This screw sets a hydraulic valve's pressure by hand. It pushes a plunger against a spring with up to 424 N; the knob may need 1 Nm at most.

Positions run from the end face of the valve's head, outward positive. A fixed gland has an M8 thread from +6 to -6 mm, then a 10 mm counterbore to -10 mm. The plunger's face, with a 4 mm hole in its centre, travels from -10 mm (lowest setting) to -14.7 mm. The screw must not come out through the gland; it is fitted from inside.

A 6.8 mm thick lock nut on the gland takes 10 Nm and needs a turn of slack throughout. Beyond it comes a knob with a 6 mm bore, 8.5 mm long, and an M4 set screw 4.5 mm from its inner face. The outer thread meets damp air. Volume: 3,000 a year.

Hand torque decides the inner end. Its edge is bevelled down to a 6.5 mm face, which rubs on the plunger at a mean radius of 2.7 mm. With grease at friction 0.15, that takes 424 x 0.15 x 0.0027 = 0.17 Nm, and the thread about 0.35 Nm: 0.52 Nm in all.

The 9.5 mm collar cannot pass the M8 thread, so the screw stays captive. It sinks fully into the gland's counterbore.

From inner face to knob shoulder is 28.8 mm. At the highest setting the shoulder stands at 28.8 - 14.69 = 14.11 mm, 1.31 mm clear of the nut. A full turn takes 1.25 mm; with the shoulder at 28.7 mm the slack would be 0.04 mm short.

The spigot is 5.9 mm thick, with a milled flat for the set screw. The flat is closed at both ends, so the knob cannot slide off, and burrs stay below the bore.

The screw is turned from 42CrMo4, hardened to 36 HRC against wear at tip and thread, and zinc plated against rust.

The model, in OpenSCAD:

```openscad
// Adjusting screw. z = 0 is its inner face, which pushes the plunger; z runs outward to the knob.

$fn = 96;

BREAK = 0.2;  // chamfers
EDGE = 0.5;
THREAD_START = 0.7;
EASY = 0.1;
GLAND_L = 10;
GLAND_HEX_T = 6;
ADJUST_M = 8;
ADJUST_PITCH = 1.25;
ADJUST_RELIEF_D = 6.2;
NECK_W = 2.7;
TURNS = 3.75;
COLLAR_D = 9.5;
COLLAR_T = 4;
COLLAR_BEVEL = 1.5;
NUT_T = 6.8;
SPIGOT_D = 6;
SPIGOT_L = 8.5;
SPIGOT_FLAT = 2;
FLAT_L = 5;
SET_Z = 4.5;
SHOULDER_L = ceil(10 * (GLAND_L + GLAND_HEX_T + NUT_T + (TURNS + 1) * ADJUST_PITCH)) / 10;  // a turn clear of the nut, rounded up to keep it so
eps = 0.01;

// The outline of a round with both edges broken.
function chamfered(d, z0, z1, edge = BREAK, first = BREAK) =
    [[d - 2 * first, z0], [d, z0 + first], [d, z1 - edge], [d - 2 * edge, z1]];

// The outline of a round that stands on a shoulder and is chamfered at its tip.
function stub(d, root, tip, edge = EDGE) =
    [[d, root], [d, tip - edge], [d - 2 * edge, tip]];

function solid(outline) =
    concat([[0, outline[0][1]]], outline, [[0, outline[len(outline) - 1][1]]]);

function adjuster_outline() = concat(
    chamfered(COLLAR_D, 0, COLLAR_T, first = COLLAR_BEVEL),
    stub(ADJUST_M, COLLAR_T, SHOULDER_L, THREAD_START),
    stub(SPIGOT_D - EASY, SHOULDER_L, SHOULDER_L + SPIGOT_L)
);

// The half section of an outline of [diameter, z].
module section(outline) {
    polygon([for (p = outline) [p[0] / 2, p[1]]]);
}

module groove(root_d, outer_d, z, width) {
    translate([root_d / 2, z])
        square([(outer_d - root_d) / 2 + eps, width]);
}

difference() {
    rotate_extrude()
        difference() {
            section(solid(adjuster_outline()));
            groove(ADJUST_RELIEF_D, ADJUST_M, COLLAR_T, NECK_W);
        }
    translate([-SPIGOT_D / 2, -SPIGOT_FLAT - SPIGOT_D, SHOULDER_L + SET_Z - FLAT_L / 2])
        cube([SPIGOT_D, SPIGOT_D, FLAT_L]);
}
```
